This piece carries a disk drive in a server bay and joins it to the tray's front frame. Measure from the tray's centre, underside and front face. The 3.5-inch drive (101.6 ±0.25 mm wide) ends 172 mm back; its 6-32 side holes are 28.5 and 130.1 mm from that end, 6.35 mm above its seat. A 2.5-inch drive uses M3 holes 14 and 90.6 mm from the same end, 46.73 mm right and 14.99 mm left. The frame assembly fits 102.2 mm between side faces, takes 2.2 mm screws 17.5 mm back, 7.15 and 21.4 mm up, and pushes with 300 N at 6.5 mm back. Two pins, 47 mm left and 34.3 mm right, 8.5 and 11.5 mm back, need closing from below. A light guide on the right has 2 mm pegs 31, 63, 112 and 159 mm back, 9 mm up, seated 52.7 mm out; their 0.7 mm heads must clear the drive. Guides stand 111 mm apart; 200,000 a year.

The guides and the 300 N push need a thin, stiff piece, so the pan is 0.8 mm galvanised steel, folded in a progressive die. The walls stand 102.2 mm apart inside, which leaves the widest drive 0.35 mm.

The floor runs forward to 6.5 mm, where its edge takes the frame's push and its underlap shuts in both pins. Tabs on the walls reach up to the upper screws. Side holes are countersunk from outside and floor holes from below, so that flat heads suit both drives.

Four dimples, 0.8 mm high, carry the light guide's pegs and leave the heads 0.1 mm below the wall's inner face. The top edges turn outward as rims, and a tab at each rear tip is lanced out at 35 degrees to lead the tray in. Over the left ramp and right rim it measures 108.4 mm, so it has 2.6 mm of play in the guides. Six windows open the floor.

The model, in FreeCAD:

```python
"""Pan. A folded channel for the drive, with its rims turned outward."""

import math

import FreeCAD as App
import Part
from FreeCAD import Vector

DRIVE_W, CONNECTOR_Y = 101.6, 172  # a drive of 147 mm leaves a plenum of 4.6 behind the front frame
SIDE_HOLE_Y = [CONNECTOR_Y - 28.5 - apart for apart in (0, 101.6)]
SIDE_HOLE_RISE, SIDE_SINK = 6.35, (4.2, 5.6, 100)  # hole, countersink and cone for the drive's 6-32 x 5/32 flat heads
FLOOR_HOLES = [(DRIVE_W / 2 - 4.07 - across, CONNECTOR_Y - back) for across in (0, 61.72) for back in (14, 90.6)]
FLOOR_SINK = 4.4, 5.5, 90  # from below: M3 undercut flat heads of 5.5 x 0.8 lie flush
PAN_T, PAN_R = 0.8, 0.65
WALL_X, WALL_H = DRIVE_W / 2 + 0.3, 18.5
FLOOR_X, WALL_Z, RIM_Z = WALL_X - PAN_R, PAN_T + PAN_R, WALL_H - PAN_T - PAN_R  # where the bends begin
FLOOR_Y, WALL_Y, TAB_Y, TAB_H, TOP_TAB_Z = 15.6, 18.5, 14.4, 10.6, (19, 24.4)  # two tabs a side reach along the front frame
APRON_X, APRON_Y = 49.2, 6.5  # the floor runs on under both pins, and butts on the front frame to take its push
FLOOR_END, NOTCH_X, NOTCH_Y = 166, 40, 162
WALL_END, RISE_H, RIM_Y, RIM_LEAD, RIM_TIP_W = 172, 21.5, 44, 4, 1.7
RIM_W, RIM_END = {-1: 2.4, 1: 3.2}, {-1: 142, 1: 164}  # left wall, right wall
SCREW_Z = PAN_T + SIDE_HOLE_RISE
FLOOR_FRONT = [(APRON_X, APRON_Y, 1), (APRON_X, FLOOR_Y, 0.5)]  # right half
FLOOR_REAR = [(FLOOR_X, FLOOR_END), (NOTCH_X + 3, FLOOR_END, 1.5), (NOTCH_X, NOTCH_Y, 1.5)]
WALL_FRONT = [(FLOOR_Y, WALL_Z), (FLOOR_Y, 2.8, 0.5), (TAB_Y, 4, 1), (TAB_Y, TAB_H, 1.5), (WALL_Y, TAB_H, 0.5), (WALL_Y, TOP_TAB_Z[0], 0.5),
              *[(TAB_Y, z, 1) for z in TOP_TAB_Z], (23, TOP_TAB_Z[1], 2), (29, RISE_H, 2), (RIM_Y - 4, RISE_H, 2),
              (RIM_Y - 1.5, RIM_Z - 1, 0.5), (RIM_Y, RIM_Z - 1, 0.5), (RIM_Y, RIM_Z)]
WALL_TIP = [(WALL_END, RIM_Z - 0.5, 4), (WALL_END, 4, 2), (FLOOR_END, 2.4, 0.5), (FLOOR_END, WALL_Z)]
WALL_REAR = {side: [(y, RIM_Z), (y, RIM_Z - 0.5, 0.4), *WALL_TIP] for side, y in RIM_END.items()}
WINDOW_ROWS, MID_WINDOW_X, SIDE_WINDOW_X, LUG_R = [(32, 97), (114, 150)], 18, (28, 43), 4.8
WALL_SLOTS = [*[(y, 10.5, 3.5, 7) for y in (52, 93)], *[(141, SCREW_Z + way * 4, 21, 1) for way in (-1, 1)]]  # y, z, length, height
RAMP_Y, RAMP_Z, RAMP_L, RAMP_W, RAMP_RISE = WALL_END - 1.6, 8.8, 4, 6.5, 35  # lanced outward at each wall's tip to lead the tray in
DIMPLE_Y, DIMPLE_Z, DIMPLE_D, DIMPLE_H, DIMPLE_HOLE = (31, 63, 112, 159), 9, 5, 0.8, 2.3
SCREW_HOLE = 2.6
SCREW_Y, SCREW_LEVELS = 17.5, (SCREW_Z, 21.4)


def outline(corners):
    """A face through corners (u, v) or (u, v, radius)."""
    points = [Vector(u, v, 0) for u, v, *_ in corners]
    edges, ends = [], []
    for i, (corner, (_, _, *radius)) in enumerate(zip(points, corners)):
        start = end = corner
        if radius:
            r = radius[0]
            back = (points[i - 1] - corner).normalize()
            ahead = (points[(i + 1) % len(points)] - corner).normalize()
            half = back.getAngle(ahead) / 2
            start, end = corner + back * (r / math.tan(half)), corner + ahead * (r / math.tan(half))
            middle = corner + (back + ahead).normalize() * (r / math.sin(half) - r)
        if ends:
            edges.append(Part.LineSegment(ends[-1], start).toShape())
        if radius:
            edges.append(Part.Arc(start, middle, end).toShape())
        ends += [start, end]
    edges.append(Part.LineSegment(ends[-1], ends[0]).toShape())
    return Part.Face(Part.Wire(edges))


def box(u0, u1, v0, v1, *radius):
    return [(u, v, *radius) for u, v in ((u0, v0), (u1, v0), (u1, v1), (u0, v1))]


def sided(side, corners):
    """Corners of the right side (1), or their mirror image on the left (-1)."""
    return [(side * u, *rest) for u, *rest in corners]


def prism(plane, corners, amount):
    solid = outline(corners).extrude(Vector(0, 0, amount))
    solid.Placement = plane
    return solid


def at_x(x):
    """Sketched in y and z; its normal points to the right."""
    return App.Placement(Vector(x, 0, 0), App.Rotation(Vector(1, 1, 1), 120))


def at_y(y):
    """Sketched in x and z; its normal points to the front."""
    return App.Placement(Vector(0, y, 0), App.Rotation(Vector(1, 0, 0), 90))


def at_z(z):
    return App.Placement(Vector(0, 0, z), App.Rotation())


def sunk_hole(point, way, hole, sink, angle):
    """A drill through the sheet, with a countersink at the point where it enters."""
    drill = Part.makeCylinder(hole / 2, PAN_T, point, way)
    return drill.fuse(Part.makeCone(sink / 2, 0, sink / 2 / math.tan(math.radians(angle / 2)), point, way))


def floor_windows():
    """Six windows; a lug reaches into the front middle one."""
    (y0, y1), (y2, y3), (x0, x1), x = *WINDOW_ROWS, SIDE_WINDOW_X, MID_WINDOW_X
    lug_x, lug_y = FLOOR_HOLES[3]
    lug = [(-x, lug_y + LUG_R, 2), (lug_x + LUG_R, lug_y + LUG_R, 4.5), (lug_x + LUG_R, lug_y - LUG_R, 4.5), (-x, lug_y - LUG_R, 2)]
    sides = [box(side * x0, side * x1, *row, 2.5) for side in (-1, 1) for row in WINDOW_ROWS]
    return [*sides, box(-x, x, y2, y3, 4), box(-x, x, y0, y1, 5) + lug]


def wall_slots():
    return [box(y - l / 2, y + l / 2, z - h / 2, z + h / 2, 0.45 * min(l, h)) for y, z, l, h in WALL_SLOTS]


def rim_lead(side):
    """The corner that is cut off the rear end of a rim, in plan."""
    x, y = WALL_X + RIM_W[side], RIM_END[side]
    return sided(side, [(x, y - RIM_LEAD), (x, y), (WALL_X + RIM_TIP_W, y)])


def ramp(side):
    """A tab that rises outward from its root at the wall's tip."""
    x, y, half = WALL_X + PAN_T / 2, RAMP_Y, PAN_T / 2
    rise = math.radians(RAMP_RISE)
    tip_x, tip_y = x + RAMP_L * math.sin(rise), y - RAMP_L * math.cos(rise)
    across_x, across_y = half * math.cos(rise), half * math.sin(rise)
    miter = half * math.tan(rise / 2)
    corners = [(x + half, y + 1), (x + half, y + miter, PAN_T - half), (tip_x + across_x, tip_y + across_y),
               (tip_x - across_x, tip_y - across_y), (x - half, y - miter, PAN_T + half), (x - half, y + 1)]
    return prism(at_z(RAMP_Z - RAMP_W / 2), sided(side, corners), RAMP_W)


outer, bend = WALL_X + PAN_T, PAN_R + PAN_T
edge = [*FLOOR_FRONT, (FLOOR_X, FLOOR_Y), *FLOOR_REAR]
pan = prism(at_z(0), edge + sided(-1, reversed(edge)), PAN_T)
for window in floor_windows():
    pan = pan.cut(prism(at_z(0), window, PAN_T))
for x, y in FLOOR_HOLES:
    pan = pan.cut(sunk_hole(Vector(x, y, 0), Vector(0, 0, 1), *FLOOR_SINK))

foot = [(FLOOR_X - 0.5, 0), (outer, 0, bend), (outer, WALL_Z + 0.3), (WALL_X, WALL_Z + 0.3), (WALL_X, PAN_T, PAN_R), (FLOOR_X - 0.5, PAN_T)]
for side in (-1, 1):
    rim = [(WALL_X, RIM_Z - 0.1), (WALL_X, WALL_H, bend), (WALL_X + RIM_W[side], WALL_H), (WALL_X + RIM_W[side], WALL_H - PAN_T),
           (outer, WALL_H - PAN_T, PAN_R), (outer, RIM_Z - 0.1)]
    pan = pan.fuse(prism(at_y(FLOOR_END), sided(side, foot), FLOOR_END - FLOOR_Y))
    pan = pan.fuse(prism(at_y(RIM_END[side]), sided(side, rim), RIM_END[side] - RIM_Y))
    pan = pan.cut(prism(at_z(WALL_H), rim_lead(side), -PAN_T))

    inside = at_x(side * WALL_X)
    wall = prism(inside, WALL_FRONT + WALL_REAR[side], side * PAN_T)
    ramp_window = box(RAMP_Y - RAMP_L, RAMP_Y + 0.5, RAMP_Z - RAMP_W / 2, RAMP_Z + RAMP_W / 2)
    for opening in [*wall_slots(), ramp_window]:
        wall = wall.cut(prism(inside, opening, side * PAN_T))
    for z in SCREW_LEVELS:
        wall = wall.cut(Part.makeCylinder(SCREW_HOLE / 2, PAN_T, Vector(side * WALL_X, SCREW_Y, z), Vector(side, 0, 0)))
    pan = pan.fuse(wall).fuse(ramp(side))

    for y in SIDE_HOLE_Y:
        pan = pan.cut(sunk_hole(Vector(side * outer, y, SCREW_Z), Vector(-side, 0, 0), *SIDE_SINK))

pan = pan.removeSplitter()

# Dimples in the right wall carry the light pipe, and sink its staked heads below the drive's side.
right = Vector(1, 0, 0)
for y in DIMPLE_Y:
    pan = pan.fuse(Part.makeCone(DIMPLE_D / 2 + DIMPLE_H, DIMPLE_D / 2, DIMPLE_H, Vector(outer, y, DIMPLE_Z), right))
    pan = pan.cut(Part.makeCone(DIMPLE_D / 2 + DIMPLE_H, DIMPLE_D / 2, DIMPLE_H, Vector(WALL_X, y, DIMPLE_Z), right))
    pan = pan.cut(Part.makeCylinder(DIMPLE_HOLE / 2, PAN_T, Vector(outer + DIMPLE_H, y, DIMPLE_Z), -right))

result = pan.removeSplitter()
Part.show(result)
```
